- Upright shaft of a side brush: pulley on top, brush below.
- Heights on its axis from the floor, mm.
- Fixed ABS tower: end faces at 17 and 39.5. Bore about 7.25 across from 17.35 to 20, then narrowing to 4.2 from 37.5 to 39.5. The spindle goes in from below.
- Brush socket: round 5.12 with two flats 3.72 apart, from 8 to 15.4. The owner pulls the brush off by hand to clear hair.
- Pulley hole: round 3.32 with flats 2.52 apart, parallel to the socket's, from 39.7 to 46. The pulley stays on for life.
- 200 rpm, 3 N mm; belt pull under 1 N at 42.8.
- Dust and hair from below.
- 400,000 a year, two in each product.

One end must let go and the other must not, and both can be split stems on the same acetal moulding. Acetal runs well in ABS and springs back after many pulls.

The lower stem is 5 across with flats at 3.6 that drive the brush. A 2.6 slit leaves two prongs 1.2 thick. Their barbs stand out 0.4 with sloping backs, so a pull closes them; the strain is 1.5 x 1.2 x 0.34 / 7.55² = 1.1%. The upper stem, 3.2 by 2.4, has square-backed barbs. They measure 4.0 across, so they still pass the tower's 4.2 hole from below.

A 7 mm journal at the foot and the 4 mm shaft at the top bear it some 20 mm apart, which keeps the brush from wobbling. A flange 10 across covers the bore against hair and leaves 0.2 to the tower; the pulley's shoulder leaves 0.2 at the top.

Moulded lying down, the two halves form flats and slits without slides.

The part in build123d (millimetres):

```python
"""Spindle."""

import math
from functools import cache
from build123d import *

ADD, CUT, KEEP = Mode.ADD, Mode.SUBTRACT, Mode.INTERSECT
DRAFT = 1.0
PLAY = 0.2
DISH_TOP_Z = 17
TOWER_Z, SPINDLE_D, JOURNAL_D, PULLEY_HUB_Z = 39.5, 4, 7, 46
BRUSH_STEM = (5, 3.6, 2.6)
PULLEY_STEM = (3.2, 2.4, 1.3)
STEM_BARB = 0.4
SOCKET_Z = (8, 15.4)


def turned(profile, mode=ADD):
    """Revolves (r, z) corners about the upright axis; a third number rounds that corner."""
    with BuildSketch() as section:
        Polygon(*[p[:2] for p in profile], align=None)
        for p in profile:
            if len(p) > 2:
                fillet(section.vertices().sort_by_distance(p[:2])[0], p[2])
    add(Solid.revolve(Plane.XZ * section.face(), 360, Axis.Z), mode=mode)


def prism(outline, z0, z1, mode=ADD, draft=DRAFT):
    """Extrudes an outline from z0 to z1, up or down. It narrows on its way by the draft, or widens by a negative one."""
    way = math.copysign(1, z1 - z0)
    solid = Solid.extrude(Pos(0, 0, z0) * outline.face(), (0, 0, z1 - z0))
    if draft:
        sides = [f for f in solid.faces() if abs(f.normal_at().Z) < 0.5]
        solid = solid.draft(sides, Plane((0, 0, z0), z_dir=(0, 0, way)), draft)
    add(solid, mode=mode)


def block(xs, ys, z0, z1, mode=ADD, draft=DRAFT, corner=0):
    """A rectangular prism over the spans xs and ys."""
    with BuildSketch() as plan:
        with Locations((sum(xs) / 2, sum(ys) / 2)):
            Rectangle(abs(xs[1] - xs[0]), abs(ys[1] - ys[0]))
        if corner:
            fillet(plan.vertices(), corner)
    prism(plan.sketch, z0, z1, mode, draft)


def span(width, middle=0):
    return middle - width / 2, middle + width / 2


def split_stem(stem, root, catch, ramp):
    """A spindle's end, from its shoulder at root: two flats drive, and two barbed prongs hold. A ramp behind the barbs lets go."""
    (d, flats, slit), way = stem, math.copysign(1, catch - root)
    barb, tip = catch + way * ramp, catch + way * (ramp + 1.5)
    with BuildPart() as end:
        turned([(0, root), (d / 2, root), (d / 2, catch), (d / 2 + STEM_BARB, barb), (d / 2 + STEM_BARB, barb + way * 0.3), (d / 2 - 0.15, tip), (0, tip)])
        block(span(flats), span(2 * d), root, tip, KEEP, 0)
        block(span(2 * d), span(slit), root + way * 0.3, tip, CUT, 0)
    return end.solid()


@cache
def make_spindle():
    """The brush pulls off its lower end; the pulley stays on the upper one"""
    shoulder, flange, top = SOCKET_Z[1], DISH_TOP_Z - PLAY, TOWER_Z + PLAY
    with BuildPart() as spindle:
        turned([(0, shoulder), (3, shoulder), (5, shoulder + 0.2), (5, flange - 0.05), (JOURNAL_D / 2, flange), (JOURNAL_D / 2, flange + 2),
                (SPINDLE_D / 2, flange + 2.6), (SPINDLE_D / 2, top), (0, top)])
        add(split_stem(BRUSH_STEM, shoulder, SOCKET_Z[0] - 0.05, STEM_BARB))
        add(split_stem(PULLEY_STEM, top, PULLEY_HUB_Z + 0.1, 0))
    return spindle.part


result = make_spindle()
```
